- Turning hose connection of a suction pool cleaner. It must turn with under 100 N mm at 0.3 bar of suction, so that the hose doesn't wind up.
- Datum: top of the lower bearing ring, z toward the hose.
- Lower ring: PTFE, 31 × 49 mm, at z 0.
- Entry: it goes in past two lugs 46.2 mm apart.
- Nut: starts at z 6 and ends at z 25, bore 42.4 mm. A PTFE washer, 42.5 × 46 × 1 mm, lies under it.
- Hose: push-on cuff for 38 mm pool hose; leave it 35 mm or more beyond the nut.
- Pull from the hose: 100 N.
- Pieces of 15 mm pass through.
- Small inward leaks are harmless. Chlorinated water; 30,000 a year.

Friction decides the lower end. The spigot bears on a land only 1.6 mm wide, 33 mm in mean diameter, which is also the seal. Suction presses it down with 0.03 × 855 = 26 N. At a friction of 0.1 that takes about 43 N mm to turn.

Above it a shoulder, 45.8 mm across, passes the lugs and takes the hose's pull through the washer. Its top at z 4.5 leaves 0.5 mm of end play under the nut. Two short lands, 42 mm across, guide the spigot in the nut; between them it is waisted, so less surface rubs.

The nose tapers for the cuff and carries two beads, 42 and 41.2 mm across, that grip it. About 43 mm stands clear of the nut.

PP bears chlorine. A split cavity forms the beads, and a separate cap forms the thrust face, so no parting line crosses the seal.

CAD program (build123d, mm):

```python
"""Hose spigot."""

import math
from build123d import *

BORE_DRAFT = 0.5
LEAD_IN = 0.5
NECK_TOP = 650
SWIVEL_SEAT = 629
RING_T = 1
THRUST_R = 17.3
SHOULDER_R = 22.9
SHOULDER_SPAN = (2, 4.5)
JOURNAL_R, JOURNAL_LAND, WAIST_R = 21, 3.5, 18.7  # the spigot runs on two short lands
NUT_RIM = 5
HOSE_D, SPIGOT_END, SPIGOT_BORE = 38, 698, 32.6  # takes the cuff of a 38 mm (1 1/2 inch) pool hose
SPIGOT_BEADS = [(660, JOURNAL_R), (667, 20.6)]


def tan(angle):
    return math.tan(math.radians(angle))


SPIGOT_AT = SWIVEL_SEAT + RING_T

end, nose, (low, high) = SPIGOT_END - SPIGOT_AT, HOSE_D / 2, SHOULDER_SPAN
(first, first_r), (second, second_r) = [(s - SPIGOT_AT, r) for s, r in SPIGOT_BEADS]
journal, slope = NECK_TOP + NUT_RIM + 1 - SPIGOT_AT, JOURNAL_R - WAIST_R
with BuildPart() as spigot:
    with BuildSketch(Plane.XZ):
        with BuildLine():
            Polyline((nose + 0.7, first - 2), (nose + 0.7, journal + 0.5), (JOURNAL_R, journal), (JOURNAL_R, journal - JOURNAL_LAND), (WAIST_R, journal - JOURNAL_LAND - slope),
                     (WAIST_R, high + JOURNAL_LAND + slope), (JOURNAL_R, high + JOURNAL_LAND), (JOURNAL_R, high + 0.2), (JOURNAL_R + 0.2, high), (SHOULDER_R, high),
                     (SHOULDER_R, low + LEAD_IN), (SHOULDER_R - LEAD_IN, low), (THRUST_R + low, low), (THRUST_R, 0),
                     (SPIGOT_BORE / 2 - end * tan(BORE_DRAFT), 0), (SPIGOT_BORE / 2, end), (nose - 1.5, end), (nose - 0.5, end - 2), (nose + 0.5, second + 2))
            ThreePointArc((nose + 0.5, second + 2), (second_r, second), (nose + 0.6, second - 2))
            Line((nose + 0.6, second - 2), (nose + 0.7, first + 2))
            ThreePointArc((nose + 0.7, first + 2), (first_r, first), (nose + 0.7, first - 2))
        make_face()
    revolve(axis=Axis.Z)

result = spigot.part
```
